The body of a welding gun, about 70 kg, floats 10 mm up and down on two of these posts, which hang side by side, 92 mm apart, from a 19 mm aluminium plate. Heights are below that plate. The body's slide block is 100 mm high; at its lowest, its top is at 97 mm. It has greased bushes of 40 mm bore. A 4 mm rubber ring, 39 mm inside and 58 outside, must cushion it at each end of the float, and the lower ring is held by a plate with one M12 screw. The plate above has a 40 mm recess, 6 mm deep, round each post's axis.

The gun works in any position. Held level, its weight acts 280 mm from the plate, and jerks double it. Spatter and water reach the posts; 3,000 a year.

Two posts share 2 × 70 × 9.81 × 0.28 ≈ 380 N·m, so each passes 190 N·m into soft aluminium. That calls for a broad foot: an 88 mm flange, which clears its neighbour, 92 mm away, by 4. Six M8 screws on a 72 mm circle come through the plate into it, and the moment adds only about 1.8 kN to the hardest pulled. A 5 mm spigot in the recess sets the position.

Below the flange, a 58 mm neck ends in a shoulder at 83 mm, where the upper ring sits. From there the journal runs 118 mm: the block's 100, the float's 10 and two rings. Its end is tapped M12.

The post is turned from 42CrMo4 bar. Its journal is ground to 39.94 mm for the bushes and hard-chromed against spatter and water. Bending there is only about 21 MPa.

The model, in FreeCAD:

```python
"""Slide post, as it hangs: z points up, and the underside of the plate above is at z = -47.05."""

from math import cos, radians, sin

import FreeCAD as App
import Part
from FreeCAD import Vector


def polar(radius, angle):
    return radius * cos(radians(angle)), radius * sin(radians(angle))


LEAD = 0.8  # lead-in of seats and spigots
SEAT_PLAY = 0.04  # comes off the spigot that enters the plate's recess

PIN_D = 40
ADAPTER = 25
INSULATOR = 3
GUN_PLATE = 19.05
PLATE_TOP = -ADAPTER - INSULATOR
GUN_TOP = PLATE_TOP - GUN_PLATE
FLOAT = 10
POST_SEAT = 6
SLIDE_TOP = -144
SLIDE_BOTTOM = -244
POST_FLANGE_D, POST_FLANGE, POST_NECK, BUMPER, POST_CAP = 88, 12, 58, 4, 7.94
POST_SHOULDER, POST_END = SLIDE_TOP + FLOAT + BUMPER, SLIDE_BOTTOM - BUMPER
RUNNING = PIN_D - 0.06

# M12 x 35 cap bolt, tapped into the lower end
CAP_BOLT_D, CAP_BOLT_LENGTH, PITCH, TAP_DRILL = 12, 35, 1.75, 10.2
TAP_END = POST_END + CAP_BOLT_LENGTH - POST_CAP + 2 * PITCH
DRILL_END = TAP_END + 3 * PITCH

# M8 bolts through the flange
POST_BOLT_D, POST_BOLT_COUNT, POST_BOLT_CIRCLE = 8, 6, 72

pin_r = RUNNING / 2
neck_r = POST_NECK / 2
flange_r = POST_FLANGE_D / 2
spigot_r = (PIN_D - SEAT_PLAY) / 2
flange_bottom = GUN_TOP - POST_FLANGE
spigot_top = GUN_TOP + POST_SEAT - 1
fillet_r = 2

# Half section (radius, z), from the tip of the tapped hole out to the neck
lower = [
    (0, DRILL_END + 0.3 * TAP_DRILL),
    (TAP_DRILL / 2, DRILL_END),
    (TAP_DRILL / 2, TAP_END),
    (CAP_BOLT_D / 2, TAP_END),
    (CAP_BOLT_D / 2, POST_END),
    (pin_r - 1, POST_END),
    (pin_r, POST_END + 1),
    (pin_r, POST_SHOULDER),
    (neck_r - 0.5, POST_SHOULDER),
    (neck_r, POST_SHOULDER + 0.5),
    (neck_r, flange_bottom - fillet_r),
]
# From the flange up to the spigot and back along the axis
upper = [
    (neck_r + fillet_r, flange_bottom),
    (flange_r - 0.5, flange_bottom),
    (flange_r, flange_bottom + 0.5),
    (flange_r, GUN_TOP - 0.5),
    (flange_r - 0.5, GUN_TOP),
    (spigot_r, GUN_TOP),
    (spigot_r, spigot_top - LEAD),
    (spigot_r - LEAD, spigot_top),
    (0, spigot_top),
    lower[0],
]
lower = [Vector(r, 0, z) for r, z in lower]
upper = [Vector(r, 0, z) for r, z in upper]
middle = Vector(
    neck_r + fillet_r - fillet_r * cos(radians(45)),
    0,
    flange_bottom - fillet_r + fillet_r * sin(radians(45)),
)
neck_fillet = Part.Arc(lower[-1], middle, upper[0]).toShape()

edges = Part.makePolygon(lower).Edges + [neck_fillet] + Part.makePolygon(upper).Edges
section = Part.Face(Part.Wire(edges))
post = section.revolve(Vector(0, 0, 0), Vector(0, 0, 1), 360)

holes = []
for k in range(POST_BOLT_COUNT):
    x, y = polar(POST_BOLT_CIRCLE / 2, k * 360 / POST_BOLT_COUNT)
    holes.append(Part.makeCylinder(POST_BOLT_D / 2, POST_FLANGE + 2, Vector(x, y, flange_bottom - 1)))

result = post.cut(holes)
Part.show(result)
```
